- A bright trim strip along the right shoulder of a robotic mower's glossy hood, beside the trough that holds the controls.
- Datum: on the ground under the middle of the rear axle; x left, y aft, z up. The axle is at z 145.
- The hood is a barrel about the axle: radius 143 at x 0, falling in an arc to 135 at x -140.
- The trough's edge runs at x -72. The hood's front edge is at y -50, and the strip may stand out past it by up to 4 mm. Its rear end may lie anywhere from y 90 to 115.
- Two vertical pilot holes for 2.2 mm screws lie at x -78, y -41 and 25. Tape 0.1 mm thick may help to hold it.
- It carries no load but wiping and brushing twigs. Sun and rain.
- 2,000 a year.

Nothing loads this strip, so looks and weather decide: ASA, coloured silver right through, so that a scratch doesn't show another colour. It is injection moulded, parted on the face that lies on the hood.

It is about 9.5 mm wide, which puts the screws near its middle and keeps its inner edge clear of the trough. It runs from y -53, just past the hood's front edge, to 105. The underside follows the barrel at a distance of 0.1 mm, the tape's thickness, and the top lies 3 mm above the hood, so the strip is 2.9 mm thick all along.

The tape holds the length down, and the two screws keep the strip from creeping off in the heat. Each has a 2.5 mm hole under a 4.8 mm recess, with about 1.6 mm of plastic left below the head, measured at the screw's axis. The recess floor is level and the hood slopes, so toward the top of the barrel this thins to 0.9 mm at the front screw and 1.2 mm at the rear one, which will do for a strip that carries no load. The sides taper by 0.6° for the mould.

CAD program (build123d, mm):

```python
"""Right band."""

import math
from build123d import *

AXLE_Z = 145
SIDES = (1, -1)
VAULT_R, VAULT_EDGE, VAULT_HALF = 143, 135, 140
BAND_PLAN, BAND_HIGH = [(82.5, 105, 1), (82.5, -53, 1), (73, -53, 1), (73, 105, 1)], 3
BAND_SCREWS, BAND_SINK = [(78, -41), (78, 25)], 4.8


def lean(length, degrees):
    return length * math.tan(math.radians(degrees))


def contour(corners, inset=0.0, z=0.0):
    """The outline through corners (x, y, radius), moved inward by inset."""
    spots = [Vector(x, y, z) for x, y, _ in corners]
    ahead = spots[1:] + spots[:1]
    sense = math.copysign(1, sum(a.cross(b).Z for a, b in zip(spots, ahead)))
    arcs = []
    for before, spot, after, (_, _, radius) in zip(spots[-1:] + spots, spots, ahead, corners):
        a, b = (spot - before).normalized(), (after - spot).normalized()
        turn = math.atan2(a.cross(b).Z, a.dot(b))
        spot += Vector(-a.Y - b.Y, a.X + b.X) * (sense * inset / (1 + a.dot(b)))
        radius = max(radius - inset * math.copysign(1, turn * sense), 0.3)
        reach, bulge = radius * math.tan(abs(turn) / 2), radius / math.cos(turn / 2) - radius
        arcs.append(Edge.make_three_point_arc(spot - a * reach, spot + (b - a).normalized() * bulge, spot + b * reach))
    return Wire([edge for arc, after in zip(arcs, arcs[1:] + arcs[:1]) for edge in (arc, Edge.make_line(arc @ 1, after @ 0))])


def prism(corners, z0, z1, inset=0.0, draft=0.0):
    """The outline, inset at z0, drawn to z1 and narrowing on the way by the draft."""
    if not draft:
        return Solid.extrude(Face(contour(corners, inset, z0)), (0, 0, z1 - z0))
    return Solid.make_loft([contour(corners, inset, z0), contour(corners, inset + lean(abs(z1 - z0), draft), z1)], ruled=True)


def peg(d, z0, z1, draft=0.0, at=(0, 0)):
    """A round peg or hole, d across at z0, narrowing toward z1 by the draft."""
    plane, long = Plane((*at, z0), (1, 0, 0), (0, 0, z1 - z0)), abs(z1 - z0)
    return Solid.make_cone(d / 2, d / 2 - lean(long, draft), long, plane) if draft else Solid.make_cylinder(d / 2, long, plane)


def vault(inset=0.0):
    """The barrel about the rear axle that the hood follows."""
    roof = Edge.make_three_point_arc(*[(x, 0, AXLE_Z - r + inset) for x, r in ((-VAULT_HALF, VAULT_EDGE), (0, VAULT_R), (VAULT_HALF, VAULT_EDGE))])
    ends = Wire.make_polygon([roof @ 1, (VAULT_HALF, 0, AXLE_Z), (-VAULT_HALF, 0, AXLE_Z), roof @ 0], close=False)
    return Solid.revolve(Face(Wire([roof, *ends.edges()])), 360, Axis((0, 0, AXLE_Z), (1, 0, 0)))


def vault_z(x, y):
    return AXLE_Z + math.sqrt((VAULT_R - (VAULT_R - VAULT_EDGE) * (x / VAULT_HALF) ** 2) ** 2 - y ** 2)


BAND_SEATS = [((side * x, y), round(vault_z(x, y) + 1.7, 1)) for side in SIDES for x, y in BAND_SCREWS]


def make_shoulder_band():
    with BuildPart() as band:
        add(prism(BAND_PLAN, 230, 300, -0.4, 0.6) & vault(-BAND_HIGH))
        add(vault(-0.1), mode=Mode.SUBTRACT)
        add([hole for at, z in BAND_SEATS[:2] for hole in (peg(BAND_SINK, z, z + 4, 0, at), peg(2.5, z, z - 4, 0, at))], mode=Mode.SUBTRACT)
    return band.part


with BuildPart() as band:
    add(make_shoulder_band())
    mirror(about=Plane.YZ, mode=Mode.REPLACE)

result = band.part
```
